An instrument carries its wash solvent in a glass bottle that hangs from a steel bracket. The cap stays on the bracket, and the user screws the bottle up into it.

- Bottle: GL45 neck, thread 45 x 4, neck bore 36 mm. Full, it weighs about 0.25 kg.
- Datum: the bracket's underside. Its plate is 2.5 mm thick, with an 8 mm hole on the bottle's axis and two 3.4 mm holes 9 mm either side of it, reached from above.
- A 1.6 mm suction tube comes down the axis. Air must get in as solvent is drawn.
- Tightening and loosening torque: up to 0.9 N m.
- The bracket's side flanges stand 59 mm apart and reach 7.5 mm below the datum.
- Solvents: water, methanol, acetonitrile, ethanol. The cap should also bear an autoclave.
- 400 a year.

PP bears the solvents and the autoclave, and moulding gives the thread on a sleeve that unscrews round a fixed core. The core must stand still, as it forms the two screw bosses, and turning would shear them off. The top is 3 mm thick and the skirt about the same, tapering outward to a 54 mm hem. The hem hangs below the bracket's flanges; the ribbed skirt between them is about 53 mm across, which leaves 3 mm a side.

Two bosses hang 6.5 mm down inside the neck. Each has a 2.4 mm hole, 8 mm deep from the top face, for a tapping screw driven through the bracket. The bosses reach 12 mm from the axis, inside the neck's 18 mm. They also take the torque: 900 N mm over 18 mm is 50 N on each screw.

The middle hole is 3 mm, so air enters round the 1.6 mm tube. Forty ribs run down the outside for grip when the cap is off the bracket.

The model, in FreeCAD:

```python
"""Bottle cap."""

import FreeCAD as App
import Part
from FreeCAD import Vector

BRACKET = 2.5
UP = Vector(0, 0, 1)

CAP_SCREWS = [Vector(0, y, BRACKET) for y in (-9, 9)]


def drill(shape, places, d, depth=8):
    return shape.cut([Part.makeCylinder(d / 2, depth, p - UP * depth) for p in places])


def turned(*profile):
    points = [Vector(x, 0, z) for x, z in profile]
    face = Part.Face(Part.makePolygon(points + points[:1]))
    return face.revolve(Vector(0, 0, 0), UP, 360)


cap = turned((0, 0), (25.2, 0), (25.6, -20), (26.9, -20), (27, -25), (22.5, -25), (22.5, -3), (0, -3))
rib = Part.makeCone(1.4, 1.1, 19, Vector(25.4, 0, -20))
ribs = [rib.rotated(Vector(0, 0, 0), UP, i * 360 / 40) for i in range(40)]
posts = [Part.makeCone(2.8, 3, 6.5, Vector(p.x, p.y, -3 - 6.5)) for p in CAP_SCREWS]
cap = cap.multiFuse(ribs + posts).removeSplitter()
cap = drill(cap, CAP_SCREWS, 2.4, BRACKET + 8)
cap = drill(cap, [Vector(0, 0, 0)], 3)

result = cap
Part.show(result)
```
